Background: a 2.7 kg robot vacuum drives on two sprung wheels, on hard floors, wet patches and short carpet. The tyre is a separate part, pushed onto a moulded wheel.

Requirements
- Wheel rim: 57 mm across, 14 mm wide, with a flange of 60 mm on one side only. The tyre goes on from the other side.
- Axle height on a level floor: 34 mm.
- Room: the wheel well's arch leaves a radius of 34.9 mm at full rise, and 19 mm of width.
- Load about 6 to 8 N. Torque 0.22 N m running, 0.4 N m peak, at 85 rpm, both ways.
- The tyre must not creep round the rim, and should roll quietly on tiles.
- It must not mark floors.
- Two per robot: 400,000 a year.

Grip on the floor and grip on the rim both call for an elastic material, and 400,000 a year call for a fast process. TPU can be injection moulded and gives both.

The bore is 56 mm on a 57 mm rim, a stretch of 1.8%. With a modulus of about 20 MPa and a 3.5 mm carcass, that presses on the rim with 0.04 MPa, or some 110 N in all. At a friction of 0.4 it holds over 1 N m, against a peak of 0.4, so no glue is needed.

The stretch also pushes the tread out. Moulded 68 mm across, the tyre would measure about 69 mm on the rim, and the axle would stand nearly 0.5 mm above the 34 mm required. So it is moulded 67 mm across, with lugs 2 mm high on the same carcass. On the rim its radius is then 28.5 + 3.5 + 2 = 34 mm, which sets the axle at its height and clears the arch by 0.9 mm.

The tread is 14.5 mm wide, with two rows of 18 lugs, 2 mm high, for carpet. The rows are staggered by half a pitch, so when one row has a gap below, the other has a lug; the wheel rolls without thumping. The gaps of each row run out to its own side, so the mould parts between the rows and needs no slides.

The model, in FreeCAD:

```python
"""Tyre. Two staggered rows of lugs."""

import FreeCAD as App
import Part
from FreeCAD import Vector

WHEEL_R = 34  # with the tyre on the rim
TYRE_W = 16
RIM_SEAT = 28.5


def tile(width, depth, radius, start, end):
    box = Part.makeBox(width, depth, end - start, Vector(-width / 2, -WHEEL_R - depth / 2, start))
    upright = [e for e in box.Edges if e.BoundBox.ZLength > 1]
    return box.makeFillet(radius, upright)


half, lugs_round = TYRE_W / 2, 18
tyre = Part.makeCylinder(WHEEL_R - 0.5, TYRE_W - 1.5, Vector(0, 0, -half + 1.5))  # the rim pushes the tread out by that 1 mm
for phase, start, end in ((0, -half, 0.75), (0.5, 0.75, half + 1)):
    pocket = tile(4.5, 5, 0.6, start, end)
    tyre = tyre.cut([pocket.rotated(Vector(0, 0, 0), Vector(0, 0, 1), (k + phase) * 360 / lugs_round) for k in range(lugs_round)])
tyre = tyre.cut(Part.makeCylinder(RIM_SEAT - 0.5, TYRE_W, Vector(0, 0, -half)))  # stretched 2% onto the rim

result = tyre
Part.show(result)
```
